When a battery pack is pushed home into an aircraft's battery box, its front end needs a soft stop.

Requirements:
- The pack's front face comes to rest 6 mm from the box's front wall. The part fills that gap and stays on the wall.
- Each pack is 64 mm wide and 90 mm high, and has one such stop.
- A post stands in the same gap, from 67 mm outwards from the box's centre line; a sensor lead runs up the centre line itself.
- A pack weighs 2.33 kg. If the aircraft is carried nose down, its whole weight of 23 N rests here.
- The rear door presses lightly on the pack from behind.
- It must not scratch the pack. Dry place, 240 a year.

The gap sets the thickness: 6 mm of foam just meets the pack, and the door's light pressure then removes any rattle. Laser-cut sheet foam needs no tool, and adhesive holds it to the wall.

The face is 20 x 19 mm. That is small enough to sit between the centre lead and the post with room on both sides, so it needn't be placed exactly. It has plain square corners, because the pack meets it face on and never slides across it.

Nose down, the pressure is 23 / (20 x 19) = 0.06 MPa. Foam may take a lasting set under that if the aircraft is stored this way, which a trial has to show. A worn buffer is peeled off and replaced.

The part in CadQuery (millimetres):

```python
"""Battery buffer."""

import cadquery as cq

BUFFER = (20, 19, 6)

result = cq.Workplane("XY").box(*BUFFER, centered=(True, True, False))
```
